- Holds a drone's motor on top of its arm tube. Datum: where the rotor's axis meets the tube's; x along the tube, outward.
- Tube: 35 mm outside; it ends at x = 40, against a lamp collar. The speed controller begins at x = -52.
- Motor: a flat base 94 mm across, 22 mm above the datum, with M4 threads at x = ±12, y = ±25. A centring ring of 27.94 mm stands 2 mm out of it.
- The base draws cooling air from below through eight 19 mm windows on a 33.5 mm radius, at 0, 37, 90, 143, 180, 217, 270 and 323° from x; keep as much of them open as possible.
- Two M3 screws at x = 32, one from each side, pass through into the tube and the lamp holder.
- Load: 175 N of lift and 6.8 N m of torque about the rotor's axis.
- It must come off the tube for repair.
- Spray and dust; 1,800 a year.

A clamp round a tube with a flat pad on top has one section all along, so it is cut from a 6063-T6 extrusion, 80 mm long, then bored and milled. At 1,800 a year the die pays.

The bore is finished to 35.1 mm. A 1.5 mm slit underneath divides two ears, and four M3 screws pull them together; one ear is tapped, so there are no nuts. The ears stop at x = 24.

The motor sits on a pad 4 mm thick and 59 mm wide. Outside the body its wings are cut back to 34 mm of length, just enough for the M4 screws, so that more of the air windows stays open. The body is 41 mm wide there, which leaves 1 mm beside the screw heads.

A 28 mm recess, 2 mm deep, takes the centring ring; 2.4 mm of metal remains between it and the tube. Two 6 mm channels in the upper corners take out metal where the section is thickest. Cross holes at x = 32 let the lamp's screws pin mount and tube together.

The model, in FreeCAD:

```python
"""Motor mount."""

import FreeCAD as App
import Part
from FreeCAD import Vector

CLEAR = {2.5: 2.9, 3: 3.4, 4: 4.5, 5: 5.5, 6: 6.6}
LEAD_IN = 0.5
SLIP = 0.1
SLIT = 1.5
OUTER_D = 35
TUBE_PAST_ROTOR = 40
MOUNT_L, MOUNT_R, MOUNT_SIDE, PAD_Z, PAD_T, PAD_HALF = 2 * TUBE_PAST_ROTOR, 20, 20.5, 22, 4, 29.5
EAR_HALF, EAR_Z, EAR_END, EAR_SCREW_Z, EAR_SCREWS = 7, -32, 24, -26.5, (-32, -16, 0, 16)
WING_HALF, WING_R = 17, 5.5  # the pad's wings are only as long as the screws need, and leave the motor 1000 mm2 of air inlet
MOTOR_SCREWS = [(x, y) for x in (-12, 12) for y in (-25, 25)]
LOWER_BEARING = (28, 8, 29)
RING_SUNK = 2
LAMP_SCREW_X = 32


def rod(d, start, along, length):
    return Part.makeCylinder(d / 2, length, Vector(*start), Vector(*along))


def block(length, half_width, bottom, top):
    return Part.makeBox(length, 2 * half_width, top - bottom, Vector(-length / 2, -half_width, bottom))


def mount_body(bore):
    start, along = (-MOUNT_L / 2, 0, 0), (1, 0, 0)
    body = rod(2 * MOUNT_R, start, along, MOUNT_L).multiFuse([
        block(MOUNT_L, PAD_HALF, PAD_Z - PAD_T, PAD_Z),
        block(MOUNT_L, MOUNT_SIDE, -5, PAD_Z),
        block(MOUNT_L, EAR_HALF, EAR_Z, 0),
    ]).removeSplitter()
    corners = [
        e for e in body.Edges
        if e.BoundBox.XLength > MOUNT_L - 1
        and (e.CenterOfMass.z < -10 or abs(e.CenterOfMass.y) > MOUNT_SIDE + 1)
    ]
    body = body.makeFillet(1, corners)
    # turned so that the seam of the bore falls in the slit
    body = body.cut(rod(bore, start, along, MOUNT_L).rotated(Vector(0, 0, 0), Vector(1, 0, 0), 180))
    for y in (15.5, -15.5):
        body = body.cut(rod(6, (-MOUNT_L / 2, y, 16.5), along, MOUNT_L))
    mouth = [
        e for e in body.Edges
        if isinstance(e.Curve, Part.Circle)
        and abs(e.Curve.Radius - bore / 2) < 0.001
        and e.CenterOfMass.x < -MOUNT_L / 2 + 0.001
    ]
    return body.makeChamfer(LEAD_IN, mouth)


def wing_cuts():
    length, width = 60, 20
    cuts = []
    for x in (-WING_HALF - length, WING_HALF):
        for y in (-MOUNT_SIDE - width, MOUNT_SIDE):
            box = Part.makeBox(length, width, PAD_T, Vector(x, y, PAD_Z - PAD_T))
            cuts.append(box.makeFillet(WING_R, [e for e in box.Edges if e.BoundBox.ZLength > PAD_T / 2]))
    return cuts


part = mount_body(OUTER_D + SLIP)
for wing in wing_cuts():
    part = part.cut(wing)
part = part.cut(Part.makeBox(MOUNT_L, OUTER_D, MOUNT_R, Vector(EAR_END, -OUTER_D / 2, -2 * MOUNT_R)))
part = part.cut(block(MOUNT_L, SLIT / 2, EAR_Z, 0))
part = part.cut(rod(LOWER_BEARING[0], (0, 0, PAD_Z), (0, 0, -1), RING_SUNK))
for x, y in MOTOR_SCREWS:
    part = part.cut(rod(CLEAR[4], (x, y, PAD_Z), (0, 0, -1), PAD_T))
for x in EAR_SCREWS:
    part = part.cut(rod(CLEAR[3], (x, 0, EAR_SCREW_Z), (0, 1, 0), EAR_HALF))
    part = part.cut(rod(3, (x, 0, EAR_SCREW_Z), (0, -1, 0), EAR_HALF))
part = part.cut(rod(CLEAR[3], (LAMP_SCREW_X, -MOUNT_SIDE, 0), (0, 1, 0), 2 * MOUNT_SIDE))

result = part.removeSplitter()
Part.show(result)
```
